Lower half of a floor robot's drive gearbox; 200,000 a year. Measure x and y from the output shaft's axis and z from the floor, in mm.

- Below: a flat roof at z 27.6 with a 7.05 bore on the axis, filled by a turning neck up to z 26.1. Three posts, tops at z 35.2, take 2.6 mm screws at (17, 1), (8, 21) and (-27.5, 3).
- Above: a cover closes at z 36.6, with 2.15 locating holes at (15, 6.5) and (-33.5, 5). The screws pass through both halves.
- Inside: a 3 mm output shaft, its gear 16.9 across from z 29.7. A 2 mm shaft end at (-5.6, 10.33) from z 27.8, its gears from z 29.6, up to 13 across.
- Motor along x at y 19.43, z 36.6: can 25 long, 20.1 wide, 15.1 over its level flats, front at x -14.1, nose 6.15, tail 10, tags 8.2 either side. Its 7 mm worm ends at x -2.3.

Output torque reaches 40 mN m at stall. Greased inside, dusty outside.

The case has to hold two shafts and a motor at true distances, so one ABS moulding carries all the lower seats. Side walls are 1.4 with 1° of draft, the floor is 1.2, and the chamber and motor seats open upward at one parting plane.

That plane lies at the motor's axis, z 36.6. The nose and tail then lie in half-round seats of 6.21 and 10.15, beside a slot for the tags, and the motor drops straight in. Its lower flat is at z 29.05, so a floor at 29.0 keeps it from rolling.

A 6.95 spigot enters the roof's bore and centres the case. It ends at z 26.5, 0.4 above the turning neck, and makes the output shaft's bearing 2.9 long instead of 1.6. The shaft bores are 3.12 and 2.12: 0.12 of play runs freely and keeps the gears close to their 11.75 centres. Low bosses end at z 29.4, under both gears.

A 1.4 flange rests on the posts, with three 2.9 screw holes and two 2 mm pegs for the cover.

CAD program (build123d, mm):

```python
"""Gearbox case."""

import functools
from math import radians, sqrt, tan
from build123d import *

CUT = Mode.SUBTRACT
THIN = 1.4
DRAFT = 1.0
CLEAR_D = 2.9
PEG_D = 2
WELL_Z = 25.6
ROOF_Z = 27.6
SHAFT_D = 3
PIN_D = 2
GEAR_RUN = 0.12  # in the bores that set the gears' centres
NECK_BORE = 7.05
MODULE = 0.5
PULLEY_M = 0.8
WHEEL_TEETH, PINION_TEETH, OUTPUT_TEETH, PULLEY_TEETH = 24, 15, 32, 14
WORM_D = 6
WORM_MESH = 8.5
SPUR_CENTRES = MODULE * (PINION_TEETH + OUTPUT_TEETH) / 2
PULLEY_X = PULLEY_M * PULLEY_TEETH / 2
PULLEY_Y = sqrt(SPUR_CENTRES**2 - PULLEY_X**2)
WORM_Y = PULLEY_Y + (MODULE * WHEEL_TEETH + WORM_D) / 2 + 0.1
MOTOR_X = -PULLEY_X - WORM_MESH
CASE_FLOOR_Z = ROOF_Z + THIN
SPLIT_Z = 36.6
GEAR_Z = 29.8
GEARBOX_EARS = ((17, 1), (8, 21), (-27.5, 3))
GEARBOX_PEGS = ((15, 6.5), (-33.5, 5))
MOTOR_D = 20.1
MOTOR_L = 25
MOTOR_NOSE = (6.15, 1.7)
MOTOR_TAIL = (10, 2.3)


def lean(height, angle=DRAFT):
    return height * tan(radians(angle))


def outline(*points, plane=Plane.XY):
    """A polygon; a third number rounds that corner."""
    with BuildSketch() as sketch:
        Polygon(*[p[:2] for p in points], align=None)
        for x, y, radius in (p for p in points if len(p) == 3 and p[2] > 0):
            fillet(sketch.vertices().sort_by_distance((x, y, 0))[0], radius)
    face = sketch.sketch.face()
    return plane * (face if face.normal_at().Z > 0 else -face)


def pad(w, h, r=0, at=(0, 0)):
    """A rectangle with round corners."""
    return outline(*[(at[0] + i * w / 2, at[1] + j * h / 2, r) for i, j in ((1, 1), (-1, 1), (-1, -1), (1, -1))])


def prism(face, z0, z1, draft=DRAFT, mode=Mode.ADD):
    """The face at z0, narrowing toward z1."""
    face = Pos(0, 0, z0) * face.face()
    solid = extrude(face if face.normal_at().Z > 0 else -face, abs(z1 - z0), taper=draft, mode=Mode.PRIVATE)
    add(solid if z1 > z0 else solid.mirror(Plane.XY.offset(z0)), mode=mode)


def pin(d, z0, z1, draft=0.0, mode=Mode.ADD):
    """A round boss or hole, d across at z0 and narrowing toward z1, at the current locations."""
    low, high = (d / 2, d / 2 - lean(abs(z1 - z0), draft))[:: 1 if z1 > z0 else -1]
    with Locations((0, 0, (z0 + z1) / 2)):
        Cone(low, high, abs(z1 - z0), mode=mode) if draft else Cylinder(low, abs(z1 - z0), mode=mode)


def lead_in(d, z, into, size=0.3):
    """A chamfer on the mouth of a hole that runs from z upward (into = 1) or downward (-1)."""
    pin(d + 2 * size, z, z + into * (size + 0.05), 45, CUT)


CHAMBER_X = (MOTOR_X + THIN, 10.7)
MOTOR_BAY = (MOTOR_L + 0.4, MOTOR_D + 0.5, (MOTOR_X - MOTOR_L / 2 - 0.1, WORM_Y))


def chamber_outline(grow, front=-10.7):
    """Round the gears and the worm."""
    left, right, g = CHAMBER_X[0] - grow, CHAMBER_X[1] + grow, grow
    return outline((left, front - g, min(9, 4 - front / 2) + g), (right, front - g, min(9, 4 - front / 2) + g), (right, 15 + g, 2 + g),
                   (1.6 + g, 15 + g), (1.6 + g, WORM_Y + 4.3 + g, 1 + g), (left, WORM_Y + 4.3 + g))


def bay_outline(grow):
    return pad(MOTOR_BAY[0] + 2 * grow, MOTOR_BAY[1] + 2 * grow, 0.3 + grow, MOTOR_BAY[2])


def gearbox_flange():
    with BuildSketch() as sketch:
        add([chamber_outline(THIN + 0.3), bay_outline(THIN + 0.3)])
        add([pad(14, 12, 3.3, (13.5, 3.5)), pad(12, 12, 3.3, (5.5, 18.5)), pad(13, 12, 3.3, (-30, 5.5))])
    return sketch.sketch


def motor_seats():
    """For the nose, the tail and the tags of a 130 motor."""
    with BuildPart() as seats:
        for x, d in ((MOTOR_X + 1, MOTOR_NOSE[0] + 0.06), (MOTOR_X - MOTOR_L - 1.2, MOTOR_TAIL[0] + 0.15)):
            with Locations((x, WORM_Y, SPLIT_Z)):
                Cylinder(d / 2, 3, rotation=(0, 90, 0))
        with Locations((MOTOR_X - MOTOR_L - 1.2, WORM_Y, SPLIT_Z)):
            Box(3, MOTOR_D - 1, 3.6)
    return seats.part


GEAR_AXES = ((0, 0), (-PULLEY_X, PULLEY_Y))  # output shaft, worm wheel shaft


@functools.cache
def make_gearbox_case():
    with BuildPart() as case:
        for form in (chamber_outline, bay_outline):
            prism(form(THIN), SPLIT_Z - THIN, ROOF_Z + 0.2)
        prism(gearbox_flange(), SPLIT_Z, SPLIT_Z - THIN, 0)
        for form in (chamber_outline, bay_outline):
            prism(form(0), SPLIT_Z, CASE_FLOOR_Z, mode=CUT)
        # A spigot centres it in the roof's bore, above the turning neck
        pin(NECK_BORE - 0.1, ROOF_Z + 0.2, WELL_Z + 0.9)
        for at, d in zip(GEAR_AXES, (SHAFT_D, PIN_D)):
            with Locations(at):
                pin(d + 2.4, CASE_FLOOR_Z, GEAR_Z - 0.4)
                pin(d + GEAR_RUN, WELL_Z, GEAR_Z, mode=CUT)
                lead_in(d + GEAR_RUN, GEAR_Z - 0.4, -1, 0.2)
        lead_in(SHAFT_D + GEAR_RUN, WELL_Z + 0.9, 1)
        add(motor_seats(), mode=CUT)
        with Locations(*GEARBOX_EARS):
            pin(CLEAR_D, SPLIT_Z - THIN, SPLIT_Z, mode=CUT)
        with Locations(*GEARBOX_PEGS):
            pin(PEG_D, SPLIT_Z, SPLIT_Z + THIN)
    return case.part


result = make_gearbox_case()
```
